A press ram runs between two gibs. The right one is adjustable; the left one is fixed and needs a solid stop behind it, which is the part wanted here.

Positions in mm: x rearward from the ram's axis, y to the left of it, z up from the head's underside.

- The gib's outer face lies at y 162, from x 24 to 70 and z 0 to 260. Its bolts are M10 in 11.5 mm holes.
- The stop stands in the corner between the side plate, inner face at y 189.12, and the head wall, front at x 80. Both belong to a welded frame, whose ways are milled after welding.
- A way plate covers the wall from x 70 to 80 and ends at y 160.5.
- The connecting rod's slant pushes the ram sideways with up to 5.6 kN, 160 times a minute.
- The ram's play in its guides is 0.04.
- 60 are needed each year.

The gib's bolts have 0.75 mm of room all round, so they cannot place it. The bar gives it a face to lie against. It takes the side thrust directly, and the gib returns to the same place after it has been off.

That face must be parallel to the ram's travel, and a welded bar is not. So the bar is sawn from 50.8 x 28.575 mm S235 flat, 260 mm long, and welded in oversize. Then 1.455 mm is milled off in the same set-up as the ways, which brings the face to y 162.

The cut covers the front 40.8 mm and stops at x 70, where the way plate begins. The uncut strip behind it closes up to that plate's edge.

The bar backs 40.8 mm of the gib's 46 mm depth over its whole height. The pressure is 5,600/(40.8 x 260) = 0.5 MPa, so mild steel is enough.

The part in FreeCAD (millimetres):

```python
"""Left guide bar. x runs rearward from its front edge, which lies 29.2 behind the ram's axis; y runs up from the head's underside, and z from the side plate's inner face toward the ram."""

import FreeCAD as App
import Part
from FreeCAD import Vector

PLATE_16 = 15.88
HALF = 205  # over the side plates
INNER = HALF - PLATE_16
WALL_X, WAY_X, WAY_H, GUIDE_BAR = 80, 70, 260, (50.8, 22.225)
GUIDE_X = WALL_X - GUIDE_BAR[0]
ABUTMENT_T = 28.575  # this bar's thickness as sawn (the 22.225 above is the right gib's bar); its front is milled with the ways to back the fixed gib
GIB_Y = 162


def block(x0, x1, y0, y1, z0, z1):
    return Part.makeBox(x1 - x0, y1 - y0, z1 - z0, Vector(x0, y0, z0))


bar = block(0, WALL_X - GUIDE_X, 0, WAY_H, 0, ABUTMENT_T)
bar = bar.cut(block(0, WAY_X - GUIDE_X, 0, WAY_H, INNER - GIB_Y, ABUTMENT_T))

result = bar
Part.show(result)
```
